Six insulators carry 12 kV, 630 A conductors through the side walls of an outdoor, gas-filled switch tank. Design the insulator. Lengths run outward from the wall's face, in mm.

- Collar on the wall: bore 88.3, face at 22 with an O-ring of 98 bore and 4 cord.
- Clamp: slips on over the outer end through a 101 opening. It presses a flange face at 38, within a 119 recess, and keys two flats 107 apart over the last 8.
- Conductor: 20 rod. Its head bears at −73.5 on a 28 land, round which an O-ring of 28 bore and 3 cord seals the gas on the same face, with a 24 neck 8 long and a 4 key pin entering 5, 20.5 off axis.
- Springs press outer floor at 166 through a fibre cushion, 41 across: up to 6.5 kN.
- Rubber boot: on a 56 spigot, 161 to 175.
- Current transformer: 68 bore, −36 to −6.
- 42 kV; 75 kV impulse. Creepage from 50 to 161: at least 160.
- Rain, frost, dirt.
- 6,000 a year.

Porcelain suits this place: it does not track or age in sun and rain, and it is strong in compression, which is how the springs load it. It is turned before firing, then glazed and fired. Shrinkage varies too much for close fits, so the neck, flange faces, flats, rod seat, spring pocket and the stub's end face, on which the rod's head bears and seals, are ground afterwards. The key pin's hole is diamond-drilled then too.

From clamp to boot is only 111 mm. Four sheds, 98 mm across on a 76 mm core, stretch the surface path to about 165 mm. They can be no larger, since the clamp has to pass over them.

The 88 mm neck centres the piece in its collar, and the 114 mm flange takes the O-ring on one side and the clamp on the other. Inside the tank a 64 mm stub passes through the transformer.

The bore is 23 mm, clear of the rod. Only a 24.2 mm seat, 12 mm long, centres the rod's neck. The highest pressure is under the head's land: 6500 N / 156 mm² = 42 MPa.

The part in build123d (millimetres):

```python
"""Bushing."""

from build123d import *

UP = (Align.CENTER, Align.CENTER, Align.MIN)
CUT = Mode.SUBTRACT
UNDER = Rot(180, 0, 0)  # turns a hole or groove to enter a piece's underside
SIDES = (-1, 1)
END_PLAY = 0.2
SLOT_PLAY = 0.3
BOSS_L = 22
PILOT_D = 88
PILOT_AT = 10
FLANGE_D = 114
FLANGE_T = 16
SHED_D, SHED_ROOT, SHED_FIRST, SHED_PITCH, SHEDS = 98, 76, 86, 21.5, 4
NOSE_D, NOSE_END, SPIGOT_D, SPIGOT_END = 84, 161, 56, 175
STUB_D, STUB_END = 64, -73.5
FLANGE_FLATS, FLANGE_STEP = 107, 8  # the flange's outer half has two flats, which key it in its clamp
ROD_D = 20
KEY_AT = (0, 20.5)
KEY_D = 4
KEY_OUT = 5
POCKET_D = 43
POCKET_H = 9
ROD_NECK = 8
ROD_NECK_D = 24
ROD_SEAT_D, ROD_SEAT_L = ROD_NECK_D + END_PLAY, ROD_NECK + 4  # ground in the porcelain's bore


def aim(origin, way, x_dir=None):
    """A place whose z runs along way."""
    return Location(Plane(origin=origin, x_dir=x_dir, z_dir=way))


def side(s, x, y, z):
    """A place whose z points left (s = -1) or right, with its y upward."""
    return aim((x, y, z), (s, 0, 0), (0, s, 0))


def turned(*profile):
    """A round piece from its (radius, z) outline."""
    with BuildPart() as piece:
        with BuildSketch(Plane.XZ):
            Polygon(*profile, align=None)
        revolve(axis=Axis.Z)
    return piece.part


def drilled(d, depth):
    """A blind hole with the drill's point, down from z = 0."""
    return turned((0, 0), (d / 2, 0), (d / 2, -depth), (0, -depth - 0.3 * d))


def fired_bushing():
    bore, face, pocket = ROD_D / 2 + 1.5, BOSS_L + FLANGE_T, SPIGOT_END - POCKET_H
    crests = [SHED_FIRST + k * SHED_PITCH for k in range(SHEDS)]
    outline = [(bore, STUB_END), (STUB_D / 2 - 3, STUB_END), (STUB_D / 2, STUB_END + 3), (STUB_D / 2, -2), (PILOT_D / 2, PILOT_AT), (PILOT_D / 2, BOSS_L)]
    outline += [(FLANGE_D / 2, BOSS_L), (FLANGE_D / 2, face), (SHED_D / 2, face), (SHED_D / 2, SHED_FIRST - SHED_PITCH + 4), (SHED_ROOT / 2, SHED_FIRST - SHED_PITCH + 7)]
    for z in crests[:-1]:
        outline += [(SHED_ROOT / 2, z - 7), (SHED_D / 2, z - 4), (SHED_D / 2, z + 4), (SHED_ROOT / 2, z + 7)]
    outline += [(SHED_ROOT / 2, crests[-1] - 7), (SHED_D / 2, crests[-1] - 4), (SHED_D / 2, crests[-1] + 4), (NOSE_D / 2, NOSE_END)]
    outline += [(SPIGOT_D / 2, NOSE_END), (SPIGOT_D / 2, SPIGOT_END), (POCKET_D / 2, SPIGOT_END), (POCKET_D / 2, pocket), (bore, pocket)]
    with BuildPart() as bushing:
        with BuildSketch(Plane.XZ) as section:
            Polygon(*outline, align=None)
            fillet(section.vertices().filter_by_position(Axis.Y, face + 1, NOSE_END - 1), 4)
        revolve(axis=Axis.Z)
        with Locations([side(s, s * FLANGE_FLATS / 2, 0, face) for s in SIDES]):
            Box(FLANGE_D, 2 * FLANGE_STEP, FLANGE_T, align=UP, mode=CUT)
    return bushing.part


with BuildPart() as bushing:
    add(fired_bushing())
    with Locations((0, 0, STUB_END)):
        Cylinder(ROD_SEAT_D / 2, ROD_SEAT_L, align=UP, mode=CUT)
    add(Pos(*KEY_AT, STUB_END) * UNDER * drilled(KEY_D + SLOT_PLAY, KEY_OUT + 1), mode=CUT)

result = bushing.part
```
